A drain hose enters a coolant tank over its front wall. This loose lid covers most of that corner and keeps the hose from jumping out.

In mm, x runs from the machine's centre plane toward the near side, y rearward from the tank's front, and heights count from the deck. The hose, 35 across, crosses the wall at x = -325 with its top at 32. From there it dives into the tank, heading 30° toward the far side. The deck is cut away for it up to y = 85, between x = -388 and -222.

A second opening, x = -370 to -232 and y = 200 to 313, must be covered; two pins welded under the lid drop into its corners. Other lids begin at x = -212 and y = 329. The tank's flat top ends at x = -406. A knob with an M6 stud lifts the lid, and its nut must miss the hose. Emulsion drips here. 200 a year.

One piece of 3 mm S235 sheet serves as both cover and hose guard. It is laser-cut, bent once and painted.

The flat part covers the rear opening. From it a tongue 133 mm wide rises forward at 11° from a bend at y = 175. At the front wall its underside is 175 × sin 11° = 33 above the deck, just over the hose's top at 32, so the hose can't climb out.

A slit 3 wide parts the tongue from an arm beside it. It runs 12 past the bend line, so that the bend doesn't tear the sheet. The lid balances at about y = 175, right at the bend. The arm, 53 wide, rests on the deck as far forward as y = 85 and keeps the lid from tipping.

The knob's M6 hole is in the middle of the tongue's width, at x = -280, where the hose has already turned away to the far side.

CAD program (CadQuery, mm):

```python
"""Hose lid. Its tongue is bent up over the drain hose, and keeps that in the tank."""

import math
import cadquery as cq

SHEET = 3
HALF = 212  # the next lid begins this far from the centre plane
TANK_X = (-412, 288)
LID_SEAM_Y = 327
LID_INSET = 9
LID_GAP = 2
LID_R = 2
FAR_LID_X = (TANK_X[0] + LID_INSET, -HALF - LID_GAP)
TONGUE_X, TONGUE_L, TONGUE_RISE, KNOB_Y = (-347, FAR_LID_X[1]), 175, 11, -132  # the hose lid's tongue
HOSE_GAP = (-222, 85)  # the tank's far front corner is open up to here

(far, near), slit, root = FAR_LID_X, TONGUE_X[0] - SHEET, TONGUE_L + 4 * SHEET
rise = math.radians(TONGUE_RISE)
middle = sum(TONGUE_X) / 2

lid = (
    cq.Workplane("XY")
    .polyline([(far, HOSE_GAP[1]), (slit, HOSE_GAP[1]), (slit, root), (near, root), (near, LID_SEAM_Y), (far, LID_SEAM_Y)])
    .close()
    .extrude(SHEET)
    .edges("|Z")
    .edges("<Y or >Y")
    .fillet(LID_R)
)

# The tongue's section, with the bend's outside below and its inside above
tip = (TONGUE_L - TONGUE_L * math.cos(rise), TONGUE_L * math.sin(rise))
tip_top = (tip[0] + SHEET * math.sin(rise), tip[1] + SHEET * math.cos(rise))
bend = (TONGUE_L, 0)
bend_top = (TONGUE_L + SHEET * math.tan(rise / 2), SHEET)
tongue = (
    cq.Workplane("YZ", origin=(TONGUE_X[0], 0, 0))
    .polyline([tip, bend, (root, 0), (root, SHEET), bend_top, tip_top])
    .close()
    .extrude(TONGUE_X[1] - TONGUE_X[0])
    .edges(cq.selectors.NearestToPointSelector((middle, *bend)))
    .fillet(2 * SHEET)
    .edges(cq.selectors.NearestToPointSelector((middle, *bend_top)))
    .fillet(SHEET)
)

KNOB = cq.Plane(origin=(middle, TONGUE_L, 0), xDir=(1, 0, 0), normal=(0, math.sin(rise), math.cos(rise)))
knob_hole = cq.Workplane(KNOB).center(0, KNOB_Y).circle(3).extrude(SHEET)  # M6

result = lid.union(tongue).cut(knob_hole)
```
